A data socket in the side of a hand-held gauge needs a cover that keeps out chips and drips, stays on in use and opens with a fingernail. The opening is 11 mm wide and 4 mm high, in a 2 mm plastic wall that is slightly conical, with an outer radius of 29.3 mm at the opening's middle; inside, a circuit board's edge comes to 26.6 mm radius. Expect 50,000 a year, at 0 to 40 °C.

Sealing and holding by the same plug calls for rubber. Nitrile stands oily hands, and compression moulding allows the small undercut that the catch needs.

The plug is 11.3 by 4.3 mm, 0.3 mm larger than the opening each way, so it seals all round. It is hollow, which lets the walls give as it is pushed in. It ends at 26.8 mm radius, 0.2 mm short of the board. A bead 4 mm long on its lower edge snaps behind the wall and keeps the cover on.

Outside, a plate of 15.5 by 8 mm, 0.9 mm thick, follows the wall's cone so that it lies flat. It laps the opening on every side, most at the top, and its outer edges are chamfered by 0.3 mm.

The part in CadQuery (millimetres):

```python
"""Port cover."""

import cadquery as cq

SEAM_Z = 14.4
RIM_Z = 26
BEZEL_R = 29.5
BEZEL_TOP_R = 29
COVER_W = 15.5
COVER_H = 8
COVER_T = 0.9
COVER_Z = 20.1
PORT_W = 11
PORT_H = 4
BOARD_R = 26.6
BOARD_Z = 21


def bezel_skin(more):
    """The bezel's outer cone, grown by more."""
    return (
        cq.Workplane("XZ")
        .polyline([(0, SEAM_Z), (BEZEL_R + more, SEAM_Z), (BEZEL_TOP_R + more, RIM_Z), (0, RIM_Z)])
        .close()
        .revolve(360, (0, 0, 0), (0, 1, 0))
    )


inner = BOARD_R + 0.2
cover = (
    cq.Workplane("XZ", origin=(0, inner, COVER_Z))
    .rect(COVER_W, COVER_H)
    .extrude(-5)
    .edges("|Y")
    .fillet(0.8)
    .intersect(bezel_skin(COVER_T))
    .faces("%CONE")
    .edges()
    .chamfer(0.3)
    .cut(bezel_skin(0))
)

# a hollow plug, tight in the port
port = cq.Workplane("XZ", origin=(0, inner, BOARD_Z - PORT_H / 2))
plug = (
    port.rect(PORT_W + 0.3, PORT_H + 0.3)
    .extrude(inner - BEZEL_R)
    .edges("|Y")
    .fillet(0.3)
    .cut(port.slot2D(PORT_W - 2.2, PORT_H - 2.2).extrude(inner - BEZEL_R))
)

# its bead catches behind the wall
bead = cq.Workplane("XY", origin=(0, inner, BOARD_Z - PORT_H - 0.5)).box(
    4, 0.45, 0.5, centered=(True, False, False)
)

result = cover.union(plug).union(bead)
```
